A laser scanner looks out of a robot's base through a horizontal slot, and needs a stand that puts it at the right height.

Datum: the scanner's axis, on the base plate.
- Scanner: 76 mm across, 190 g, with its foot 69 above the plate and four M3 threads from below at ±20 by ±20.
- Its beam has to pass a slot 12 high, up to 260 away, so the stand may lean by 1.3 degrees at most.
- Plate threads: M4 at ±56 sideways, ±22 lengthwise, with screws from above.
- A beam 15 high crosses 37 in front.
- Knocks of 10 g, so about 19 N.
- 200 a year, indoors.

A hat section in one piece of sheet does it: flat top, two legs, two feet. Four standoffs would be slender at 69 high, and the plate's threads lie outside the scanner's foot.

I laser-cut 2.5 mm 5052, which bends well at an inner radius of one thickness, and anodise it black. The legs stand 84.5 apart over their outsides, so the top is wider than the scanner, and the 24 mm feet put the M4 screws outside the legs where a key reaches them.

The stand is 70 long, which stays 2 mm behind the beam and gives the feet a broad base against leaning. Holes are 4.5 for M4 and 3.4 for M3. The feet are bent first, then the blank is turned over for the two bends at the top.

The model, in build123d:

```python
"""Lidar mount."""

from build123d import *

SLOT_Z = 140
PLATE_Z, PLATE_T = 35, 5
PLATE_TOP = PLATE_Z + PLATE_T
SHEET = 2.5  # all bent aluminium, with an inner radius of one thickness
LIDAR_EYE = 31
LIDAR_Z = SLOT_Z - LIDAR_EYE
LIDAR_SCREWS = [(x, y) for x in (-20, 20) for y in (-20, 20)]
LIDAR_MOUNT_HALF, LIDAR_MOUNT_W, FOOT = 41, 70, 24
LIDAR_FEET = [(x, y) for x in (-56, 56) for y in (-22, 22)]
CLEAR = {3: 3.4, 4: 4.5, 5: 5.5, 6: 6.6, 8: 9}


def bent_section(points):
    """The section of a bent sheet in XZ, from the corners of its middle line."""
    with BuildSketch(Plane.XZ) as sketch:
        with BuildLine():
            FilletPolyline(*points, radius=1.5 * SHEET)
        trace(line_width=SHEET)
    return sketch.sketch


def hat(half, top):
    """Middle line of a hat section that stands on z = 0."""
    right = [(half, top - SHEET / 2), (half, SHEET / 2), (half + FOOT, SHEET / 2)]
    return [(-x, z) for x, z in right[::-1]] + right


LIDAR_MOUNT_LINE = hat(LIDAR_MOUNT_HALF, LIDAR_Z - PLATE_TOP)

with BuildPart() as mount:
    extrude(bent_section(LIDAR_MOUNT_LINE), amount=LIDAR_MOUNT_W / 2, both=True)
    with Locations(*LIDAR_FEET):
        Hole(CLEAR[4] / 2)
    with Locations(*LIDAR_SCREWS):
        Hole(CLEAR[3] / 2)

result = mount.part
```
